We need the floor of a watering robot's body, 25 a year, to carry a payload of 2,110 N outdoors, nearly all of it water in a flat-bottomed tank. From its centre, x to the rear and y to the right, two 40 mm beams run beneath it at y ±120; a frame of 40 mm bars, 1,040 × 696 outside, stands on it, and side panels wrap tightly round the frame's corners; two blocks under it, at x 313 and 467 with M8 threads at y ±26, push up with 1,310 N together from the rear wheels, which swivel about x 390 with 65 of trail. The tank's outlet with its valves, 145 × 75, with handles reaching 42 right, must pass down through it at x 49, y 246 during assembly, a slanting 32 mm hose comes up at x 370, y 246, and a pump stands on M6 mounts at x 400 and 460, y −60 and −160. Three cables pass through it in grommets for 16 mm holes at x 362, y −80, −56 and 56. A junction box on top is screwed into M5 threads in the plate at x 362, y 102 and 198, and a scanner's bracket hangs below on M8 screws at x 500, y 180 and 250.

The water is well spread; the two blocks are the harder load. With the rear wheels swung forward they push at x 325, and the front block takes 92 % of the load, 1,205 N. That lifts the plate off the beams, so the beams' screws at y ±120 hold it. The block's feet stand 94 from them, so the moment is 603 × 94 = 57 N m. Over some 150 mm of plate width, 6.35 mm sees about 56 MPa, under a third of the 193 at which 5052-H32 yields. A 3 mm sheet would see some 250 standing still, and stay bent.

The plate is laser-cut from 5052, which stands weather uncoated and makes any opening cheap. Its outline is the frame's, 1,040 × 696. Near the corners the short edges stand back by 1 mm over 34, to clear the panels' bends, and a short ramp leads back to full length.

The outlet's opening is 160 × 91, which leaves 8 round the outlet and 3.5 beside the handles. The hose gets 72 × 52, because it passes at a slant. Both have 20 mm corner radii.

The part in FreeCAD (millimetres):

```python
"""Mounting plate. x = 0 is the drive axle, 250 ahead of the plate's centre; z = 0 is its underside."""

import FreeCAD as App
import Part
from FreeCAD import Vector

SIDES = (-1, 1)  # left, right
PLATE_1_4 = 6.35
CLEAR = {3: 3.4, 4: 4.5, 5: 5.5, 6: 6.6, 8: 9, 10: 11, 12: 13.5, 16: 16.3, 20: 20.5}  # clearance holes by thread
BAR = 40
HALF = BAR / 2
BODY_L, BODY_W, BODY_X = 1040, 696, 250
SPINE_Y = 120
X0, X1, Y1 = BODY_X - BODY_L / 2, BODY_X + BODY_L / 2, BODY_W / 2
RAIL_Y = Y1 - HALF
CORNER_RELIEF, RELIEF_RUN, RELIEF_RAMP = 1, 34, 2  # how far the short edges stand back near the corners, over what width, and the ramp's width
CHARGE_AT = (-56, 622)
SPINE_HOLES = [(BODY_X + dx, s * SPINE_Y) for dx in (-440, -150, 150, 310, 440) for s in SIDES]
RAIL_HOLES = [(BODY_X + dx, s * RAIL_Y) for dx in (-460, 0, 460) for s in SIDES]
MEMBER_HOLES = [(X0 + HALF, 0), (X1 - HALF, 0)]
CHARGE_GLAND_Y = CHARGE_AT[0]
RIGHT_FEET = (180, 250)
CASTOR_X = 640
BLOCK_T = 25
BLOCK_FEET = 52
LUG_X = 50
BUSH_FLANGE = 2
HANGER_X = LUG_X + BLOCK_T + BUSH_FLANGE + 0.3
HANGER_HOLES = [(CASTOR_X + s * HANGER_X, t * BLOCK_FEET / 2) for s in SIDES for t in SIDES]
SUMP_X = 264
SUMP_Y = 246
SUMP_D = 75
SUMP_FLAT = 33
SUMP_PLAY = 8
TAIL_L = 28
HOSE_WAY = (72, 52)
HOSE_WAY_X = 620
WAY_R = 20
ROW_X = 680
VALVE_L = 46
SUMP_WAY = (SUMP_D / 2 + SUMP_FLAT + VALVE_L + TAIL_L + 2 * SUMP_PLAY, SUMP_D + 2 * SUMP_PLAY)  # the sump goes through with both valves on
SUMP_WAY_X = SUMP_X - SUMP_D / 2 - SUMP_PLAY + SUMP_WAY[0] / 2
PUMP_FEET = [(ROW_X + s * 30, y) for s in SIDES for y in (-60, -160)]
GROMMETS, GROMMET_HOLE = [(612, CHARGE_GLAND_Y), (612, 56), (612, -80)], 16
DISTRIBUTOR_AT, DISTRIBUTOR_FEET = (612, 150), 96


def upright(shape):
    """The vertical edges of a plate."""
    return [e for e in shape.Edges if e.BoundBox.ZLength > shape.BoundBox.ZLength / 2]


def slab(w, h, z0, z1, r, at):
    """Extrudes a rounded rectangle from z0 to z1."""
    x, y = at
    box = Part.makeBox(w, h, z1 - z0, Vector(x - w / 2, y - h / 2, z0))
    return box.makeFillet(r, upright(box))


def rods(d, z0, z1, at):
    """Extrudes circles from z0 to z1."""
    return [Part.makeCylinder(d / 2, z1 - z0, Vector(x, y, z0)) for x, y in at]


def prism(points, z0, z1):
    corners = [Vector(x, y, z0) for x, y in points]
    outline = Part.makePolygon(corners + corners[:1])
    return Part.Face(outline).extrude(Vector(0, 0, z1 - z0))


def body_outline():
    """The corners stand clear of the side panels' bends, and lead their returns onto the cross members."""
    end, corner = BODY_L / 2, BODY_L / 2 - CORNER_RELIEF
    quarter = [(end, Y1 - RELIEF_RUN - RELIEF_RAMP), (corner, Y1 - RELIEF_RUN), (corner, Y1)]
    half = [(x, -y) for x, y in quarter[::-1]] + quarter
    return [(BODY_X + s * x, y) for s in SIDES for x, y in half[::s]]


DISTRIBUTOR_HOLES = [(DISTRIBUTOR_AT[0], DISTRIBUTOR_AT[1] + s * DISTRIBUTOR_FEET / 2) for s in SIDES]
RIGHT_HOLES = [(X1 - HALF, y) for y in RIGHT_FEET]

plate = prism(body_outline(), 0, PLATE_1_4)
plate = plate.makeFillet(4, [e for e in upright(plate) if abs(e.CenterOfMass.y) > Y1 - 1])

cuts = rods(CLEAR[8], 0, PLATE_1_4, SPINE_HOLES + RAIL_HOLES + MEMBER_HOLES + HANGER_HOLES + RIGHT_HOLES)
cuts += rods(CLEAR[6], 0, PLATE_1_4, PUMP_FEET)
cuts.append(slab(*SUMP_WAY, 0, PLATE_1_4, WAY_R, (SUMP_WAY_X, SUMP_Y)))
cuts.append(slab(*HOSE_WAY, 0, PLATE_1_4, WAY_R, (HOSE_WAY_X, SUMP_Y)))
cuts += rods(GROMMET_HOLE, 0, PLATE_1_4, GROMMETS)
cuts += rods(5, 0, PLATE_1_4, DISTRIBUTOR_HOLES)

result = plate.cut(cuts)
Part.show(result)
```
